- Role: hold a round drive board behind a joint's brake, true to the axis, and take away its transistors' heat.
- Datum: the rear face of the motor's end plate. Heights go rearward.
- Motor housing: 86 mm bore, reaching to height 1.5. End plate: three M2.5 threads on an 80.5 mm circle from 0°.
- Brake: 70 mm wide, 14 mm high. Its leads leave at −70°; the motor's come out of the end plate and pass it at 85°; a 4 mm hand lever swings at 180°.
- Encoder hub: 46 mm wide, from height 14.5. Its ring ends at 20.5.
- Board: 68 mm wide, three M3 screws on a 53 mm circle from 0°, two 2 mm dowels at ±108° on that circle. Read heads 3 mm high under it need a 0.5 mm gap to the ring.
- Socket pins stick out below the board between 7° and 102° on both sides. The transistors lie round 180°, over a soft pad 1 mm thick.
- 600 a year.

The read heads settle the height: 20.5 + 0.5 + 3 = 24 mm from plate to board. The brake lies in between, so the carrier is a cup over it, turned and milled from 6061-T6 for its heat conduction.

A 2.5 mm flange of 85.98 mm pilots in the motor housing and puts the board on the axis. The wall is 75 mm outside and 71.5 mm inside, which clears the brake. Above the lid, a ring from 47 to 59 mm carries the board and clears the encoder hub by 0.5 mm all round.

The board touches only three small lands, one at each screw. Between them the ring is cut back by 0.8 mm, which squeezes the 1 mm pad under the transistors, and by 3 mm under the socket pins. Three windows, 12 mm wide, let out the leads and give the lever room to swing.

The model, in OpenSCAD:

```openscad
// Large board carrier. The brief's datum lies at z = -37, and its heights go toward -z.

$fn = 180;
eps = 0.01;

// a bolt circle: diameter, holes, angle of the first
FIT = 0.04;
LEAD = 0.5;  // lead-in chamfer
BREAK = 0.3;  // broken edge
CLEAR = 2.9;  // clearance hole for M2.5
PITCH = 0.5;  // M3
RUN_OUT = 2;  // a blind hole is drilled so much deeper than it is tapped
PILOT_SEAT = 2;
SEAL_W = 4;
SEAL_WEB = 1;
BEARING_W = 7;
SPRING_H = 1.5;
SPRING_LIP = 1;
ROTOR_OVER = 2;
SHOULDER_W = 1;
LEVER_AT = 180;
MOTOR_LEADS = 85;
BRAKE_LEADS = -70;
TRACK_T = 1.5;
HUB_GAP = 0.5;
HUB_T = 4.5;
READ_HEAD = [4, 9, 3];  // size
READ_GAP = 0.5;  // air gap
PILLARS = [53, 3, 0];
PILLAR_M = 3;
PILLAR_TAP = 6;
CARRIER_T = 2.5;
LAND_OD = 59;
LAND_ID = 47;
WINDOW_W = 12;
LAND_HALF = 7;
RELIEFS = [for (k = [0 : PILLARS[1] - 1])
    [k * 360 / PILLARS[1] + LAND_HALF, (k + 1) * 360 / PILLARS[1] - LAND_HALF]];
PAD_GAP = 0.8;
PIN_ROOM = 3;  // depth and angles of the room under the sockets' pins
PIN_SECTORS = [[LAND_HALF, 102], [-102, -LAND_HALF]];
BOARD_PINS = [108, -108];
BOARD_PIN_D = 2;
BOARD_PIN_DEPTH = 4.5;

deck = 8;
stack = 13;
winding = 5.5;
brake_d = 70;
brake_l = 14;

// heights: z = 0 is the seat of the cartridge's flange, and the output looks up
seal_top = deck - PILOT_SEAT;
front_top = seal_top - SEAL_W - SEAL_WEB;
wall_z = front_top - BEARING_W + 1;
stack_top = wall_z - 1 - winding;
stack_z = stack_top - stack;
rear_top = stack_z - ROTOR_OVER - SHOULDER_W;
plate_z = rear_top - BEARING_W - SPRING_H - SPRING_LIP;
brake_z = plate_z - brake_l;
track_top = brake_z - HUB_GAP - HUB_T;
track_z = track_top - TRACK_T;
board_z = track_z - READ_GAP - READ_HEAD[2];
plate_d = brake_d + 16;
carrier_bolts = [plate_d - 5.5, 3, 0];

bore = brake_d + 1.5;
wall = brake_d + 5;
foot = plate_z - CARRIER_T;
lid = brake_z - HUB_GAP;

function toward(a, b, size) = a + size * (b - a) / norm(b - a);

function polar(radius, angle) = [radius * cos(angle), radius * sin(angle)];

function spots(ring) =
    [for (k = [0 : ring[1] - 1]) polar(ring[0] / 2, ring[2] + k * 360 / ring[1])];

// The profile of a turned piece: corners as [diameter, z] or [diameter, z, chamfer].
module half_section(corners) {
    n = len(corners);
    p = [for (c = corners) [c[0] / 2, c[1]]];
    polygon([for (i = [0 : n - 1])
        each len(corners[i]) == 3
            ? [toward(p[i], p[(i + n - 1) % n], corners[i][2]),
               toward(p[i], p[(i + 1) % n], corners[i][2])]
            : [p[i]]]);
}

// Holes at given places, between two heights.
module holes(places, d, z0, z1) {
    for (p = places)
        translate([p[0], p[1], z0])
            cylinder(d = d, h = z1 - z0);
}

// Tapped holes, upward from a face.
module blind_threads(places, m, face, depth) {
    holes(places, m, face - eps, face + depth);
    holes(places, m - PITCH, face - eps, face + depth + RUN_OUT);
}

// A part of a ring, between two angles.
module sector(outer, inner, z0, z1, angles) {
    rotate([0, 0, angles[0]])
        rotate_extrude(angle = angles[1] - angles[0])
            translate([inner / 2, z0])
                square([(outer - inner) / 2, z1 - z0]);
}

difference() {
    rotate_extrude()
        half_section([
            [bore, plate_z, LEAD],
            [plate_d - FIT / 2, plate_z, BREAK],
            [plate_d - FIT / 2, foot, BREAK],
            [wall, foot],
            [wall, lid - CARRIER_T, LEAD],
            [LAND_OD, lid - CARRIER_T],
            [LAND_OD, board_z, BREAK],
            [LAND_ID, board_z, BREAK],
            [LAND_ID, lid, LEAD],
            [bore, lid]
        ]);

    // windows for the leads and the hand release
    for (angle = [MOTOR_LEADS, BRAKE_LEADS, LEVER_AT])
        rotate([0, 0, angle])
            translate([0, -WINDOW_W / 2, lid])
                cube([plate_d, WINDOW_W, plate_z - lid + eps]);

    for (angles = RELIEFS)
        sector(LAND_OD + 1, LAND_ID - 1, board_z - eps, board_z + PAD_GAP, angles);
    for (angles = PIN_SECTORS)
        sector(LAND_OD + 1, LAND_ID - 1, board_z - eps, board_z + PIN_ROOM, angles);

    holes(spots(carrier_bolts), CLEAR, foot - eps, plate_z + eps);
    blind_threads(spots(PILLARS), PILLAR_M, board_z, PILLAR_TAP);
    holes([for (angle = BOARD_PINS) polar(PILLARS[0] / 2, angle)],
        BOARD_PIN_D, board_z - eps, board_z + BOARD_PIN_DEPTH);
}
```
